The cabinet of a large metal printer stands on two base beams of square tube, 80 x 80 x 4 mm. This part closes a beam's open end and backs the foot block there. Datum: the beam's axis at its end face.
- The beam's bore is 72 x 72 mm, with corner radii of 4 mm.
- The foot block, 60 mm wide and 60 mm high, bears on the end face. Its middle lies 15 mm toward the machine's middle and 10 mm below the axis. Nothing may stand out of the beam.
- The foot pushes up 20 mm outside the end face. On an uneven floor, two opposite corners may carry the machine and its payload: 3,460 kg x 9.81 / 2 = 17.0 kN.
- Four per machine, 40 machines a year.

Over an open tube, the foot block would touch only the 4 mm walls along two of its edges. The plug gives it a flat face to bear on and to be welded to.

The foot's push of 17.0 kN acts 20 mm outside the beam and tips the 60 mm block, whose top edge presses inward with 17.0 x 20 / 60 = 5.7 kN. That edge lies 16 mm below the bore's upper wall. Taken as a strip 50 mm wide, where block and plug overlap, and spanning the bore's 72 mm, the plug bends by 5.7 kN x 16 x 56 / 72 = 71 N m. At 8 mm thick this gives 133 MPa, below the 235 MPa yield of S235; at 4 mm it would be four times as much.

The outline is a 70 mm square. Its corners have a radius of 5 mm, so they clear the tube's 4 mm. It is laser-cut from plate, welded in flush and powder coated with the frame.

A plug of the bore's full 72 mm would have no play. The tube may be 0.8 mm under size outside and each wall 0.4 mm too thick, which leaves a bore of 80 - 0.8 - 2 x 4.4 = 70.4 mm, and such a plug would not go in. At 70 mm it does. The weld fills the gap, which is 1 mm all round in a bore of 72 mm.

The part in build123d (millimetres):

```python
"""Beam plug."""

from build123d import *

X, Y, Z = Vector(1, 0, 0), Vector(0, 1, 0), Vector(0, 0, 1)
TUBE = 80
TUBE_WALL = 4
PLUG_T = 8
PLUG_PLAY = 2  # the tube's bore may be 1.6 under size
SKETCH_PLANES = {"x": (Plane.YZ, X), "y": (Plane.XZ, Y), "z": (Plane.XY, Z)}


def across(axis, span):
    """The sketch plane where span starts; its two coordinates are the other axes in the order x, y, z."""
    plane, way = SKETCH_PLANES[axis]
    return Plane(origin=way * min(span), x_dir=plane.x_dir, z_dir=plane.z_dir)


def push(sketch, axis, span, mode):
    extrude(sketch.sketch, amount=max(span) - min(span), dir=SKETCH_PLANES[axis][1], mode=mode)


def pad(axis, span, size, at=((0, 0),), r=0, mode=Mode.ADD):
    """Extrudes rectangles, with round corners if r is given."""
    with BuildSketch(across(axis, span)) as sketch:
        with Locations(*at):
            if r:
                RectangleRounded(*size, r)
            else:
                Rectangle(*size)
    push(sketch, axis, span, mode)


with BuildPart() as plug:  # shuts a base beam, and carries the corner's foot block
    pad("z", (0, PLUG_T), (TUBE - 2 * TUBE_WALL - PLUG_PLAY,) * 2, r=TUBE_WALL + 1)

result = plug.part
```
